This pipe carries water at 4 bar through a copper accelerator tube and out of the lead shield round it. It is brazed in a vacuum furnace with the tube.

Take the tube's axis as r = 0 and heights from the isocentre. Holes of 8.1 mm run through the whole stack at r = 50, from a water channel at z = 993.5 up to the end plate's top at z = 1,260. The stack's outside is at r = 60.

The shield lets pipes out only along its joint, through a slot 12 mm square centred at z = 1,104, and ends at r = 188. Above the joint, a pocket 12 mm wide gives room from r = 42 to r = 106 at z = 1,104, narrowing to r = 88 at its top, z = 1,285. A hose is pushed on outside. Yearly need: 20.

Going up through the stack and leaving half-way down forces a hairpin. The pipe starts at z = 998, just above the channel. It rises to z = 1,261, turns over in a half circle, comes down at r = 82, and bends outward at z = 1,104 to end at r = 215. That leaves 27 mm outside the shield for the hose.

All bends have a 16 mm radius, twice the diameter. The hairpin then clears the stack by 18 mm and stays inside the pocket, and one bending tool makes every bend.

The tube is 8 x 1 mm, to fit the holes with 0.1 mm for braze. The furnace leaves copper soft, but 4 bar stresses the wall by only 0.4 x 3 / 1 = 1.2 MPa. Oxygen-free copper is needed because ordinary copper holds oxygen, which can come out in the vacuum furnace and spoil the joints.

The part in build123d (millimetres):

```python
"""Cooling pipe."""

from functools import cache
from build123d import *

CELL_Z = 1004
CELL_PITCH = 50
CELLS = 5
FEED_Z = CELL_Z + 2 * CELL_PITCH
ANODE_Z = CELL_Z + CELLS * CELL_PITCH
PIPE_D = 8
PIPE_WALL = 1
PIPE_R = 50
PIPE_BEND = 16
PIPE_FOOT = 998
PIPE_CREST = ANODE_Z + 7
PIPE_END = 215


@cache
def make_cooling_pipe():  # brazed through every cell, which it also clocks; each accelerator tube has two, opposite each other, and the water runs down one and up the other, so all cells are equally warm
    with BuildPart() as piece:
        down, knee = PIPE_R + 2 * PIPE_BEND, FEED_Z + PIPE_BEND
        with BuildLine(Plane.XZ) as path:
            Line((PIPE_R, PIPE_FOOT), (PIPE_R, PIPE_CREST))
            ThreePointArc((PIPE_R, PIPE_CREST), (PIPE_R + PIPE_BEND, PIPE_CREST + PIPE_BEND), (down, PIPE_CREST))
            Line((down, PIPE_CREST), (down, knee))
            TangentArc((down, knee), (down + PIPE_BEND, FEED_Z), tangent=(0, -1))
            Line((down + PIPE_BEND, FEED_Z), (PIPE_END, FEED_Z))
        with BuildSketch(Plane((PIPE_R, 0, PIPE_FOOT))):
            Circle(PIPE_D / 2)
            Circle(PIPE_D / 2 - PIPE_WALL, mode=Mode.SUBTRACT)
        sweep(path=path.line)
    return piece.part


result = make_cooling_pipe()
```
